A motion platform's deck turns on a joint above a central steel column. This piece ties the joint to the column and also carries one rubber stop to the right. Datum: column axis, x right, y forward.

- Below: a square column, 100 mm outside with a 3 mm wall. Two upright webs, 6 mm thick, at y = ±44, run from its face to x = 220; they are 75 mm deep at the column and taper outward.
- Above: a flat joint plate, 110 × 160 mm, with M10 screws at (±36, ±65) that reach 10 mm below it.
- Four screw heads, 16 mm wide and 10 mm high, hang under that plate on an 80 mm circle, at 45°.
- Rubber stop: 50 mm across, M10 stud 10 mm long, at (200, 0), seated level with the joint plate's underside.
- Loads: 11 kN down at the joint; allow 13 kN down on the stop.
- Indoors. 60 a year.

Joint and stop both need a flat seat at the same height, so one laser-cut S235 plate serves both. It is 10 mm thick, which gives the M10 screws and the stud their full 10 mm of thread.

The main field is 110 × 160 mm, like the joint plate, and puts the four screws outside the column's walls. An 84 mm square opening takes the hanging screw heads. They reach 36 mm from the axis, the opening 42, and its edge still lies 5 mm inside the column's wall, so the weld has metal on both sides.

An arm 100 mm wide runs out to x = 228, past the stop's rim at 225. Alone it would fail: 13,000 × 150 / 1,667 is over 1,100 MPa at the column. Welded to the two webs it forms a deep section, which bears about 100 MPa at its weakest point. Outer corners have an 8 mm radius.

The part in CadQuery (millimetres):

```python
"""Pedestal head."""

import cadquery as cq

HEAD_W, HEAD_L, HEAD_T, HEAD_OPENING = 110, 160, 10, 84
HEAD_BOLTS = [(x, y) for x in (-36, 36) for y in (-65, 65)]  # M10
RIGHT_BUFFER_X = 200
ARM_W = 100
ARM_END = RIGHT_BUFFER_X + 28

HEAD_THREADS = [*HEAD_BOLTS, (RIGHT_BUFFER_X, 0)]

arm = cq.Workplane("XY").box(ARM_END, ARM_W, HEAD_T, centered=(False, True, False))

# room for the screw heads under the joint plate
opening = (
    cq.Workplane("XY")
    .rect(HEAD_OPENING, HEAD_OPENING)
    .extrude(HEAD_T)
    .edges("|Z")
    .fillet(8)
)

head = (
    cq.Workplane("XY")
    .box(HEAD_W, HEAD_L, HEAD_T, centered=(True, True, False))
    .union(arm)
    .edges("|Z")
    .fillet(8)
    .cut(opening)
    .faces(">Z")
    .workplane(origin=(0, 0, 0))
    .pushPoints(HEAD_THREADS)
    .hole(10)  # tapped M10
)

result = head
```
